A hollow robot joint has leads running through its middle. Between them and the fast motor shaft goes a tube that turns slowly with the joint's output. It also carries that output's encoder ring at the far end.

Depths are from the output face:

- The output flange has a glue socket 23.06 mm across, from 0 to 7 mm. At 0 a lip with a 20 mm bore stops the tube.
- The motor shaft round the tube has a 25 mm bore and turns at about 2,400 rpm. They must never touch.
- The largest plug to pass needs 18 mm.
- The encoder ring has a 22.54 mm bore, and a set screw holds it. Its face must sit 147 mm deep, beside its reader. The ring's hub runs in a ball bearing, which supports the tube; the tube may end up to 157 mm deep.
- Leads slide over both ends and must not be cut.

Two per robot, 200 a year.

There are 18 mm to pass inside and 25 mm outside. A drawn tube of 23 × 20 mm fits between, with 1 mm of air to the spinning shaft all round. I take 304 stainless: a 1.5 mm wall stays stiff over this length and does not rust where nobody can see it.

The tube is cut 155.6 mm long, and most of it is left as drawn. But drawn tube varies by about 0.1 mm either way, and a thick one would not enter the flange's socket. So the front 7 mm are skimmed to 23 mm at most. That leaves 0.06 to 0.16 mm across for glue, which takes a gap-filling retaining compound.

The last 8.6 mm are turned to 22.5 mm. The step, 0.25 mm high, stops the encoder ring exactly 147 mm deep, so nobody has to set its gap by hand.

Both ends are chamfered inside, the rear one more, at 0.45 mm, so that leads don't chafe.

The model, in OpenSCAD:

```openscad
// Centre tube L.

$fn = 96;

BEARING_W = 7;
POST_H = 8;
BOARD_T = 1.6;
READ_GAP = 1.4;
TUBE_STEP = 0.5;
SPIDER_RISE = 6;
SPIDER_T = 4;

// strain wave gear size 40
flange_t = 10;
spline_t = 17;
race_t = 26;
hat_t = 5;
plate_t = 8;
tube = 23;
tube_bore = 20;
stator_l = 39;
brake_t = 18;

// The depths of the joint's stack under the output face
spline_end = flange_t + spline_t;
race_end = spline_end + race_t;
hat_end = race_end + hat_t;
plate_seat = hat_end + plate_t;
stator_top = plate_seat + 2;
stator_end = stator_top + stator_l;
plate_top = stator_end + 2;
rear_bearing = plate_top + 2;
plate_end = rear_bearing + BEARING_W;
brake_end = plate_end + brake_t;
board = brake_end + POST_H;
output_ring = board + BOARD_T + READ_GAP;
tube_end = board + BOARD_T + SPIDER_RISE + SPIDER_T;

// Its bore passes the plugs of the leads that run through it. Its glue cures with
// the rear bearing in place, so that it sets true between flange and bearing.
// The output face is at z = 0, and depths run toward -Z.
module centre_tube() {
    bore = tube_bore / 2;
    seat = (tube - TUBE_STEP) / 2;
    r = tube / 2;
    top_chamfer = 0.3;
    seat_chamfer = 0.15;
    bore_chamfer = 0.45;

    rotate_extrude()
        polygon([
            [bore, -top_chamfer],
            [bore + top_chamfer, 0],
            [r - top_chamfer, 0],
            [r, -top_chamfer],
            [r, -output_ring],
            [seat, -output_ring],
            [seat, -tube_end + seat_chamfer],
            [seat - seat_chamfer, -tube_end],
            [bore + bore_chamfer, -tube_end],
            [bore, -tube_end + bore_chamfer]
        ]);
}

centre_tube();
```
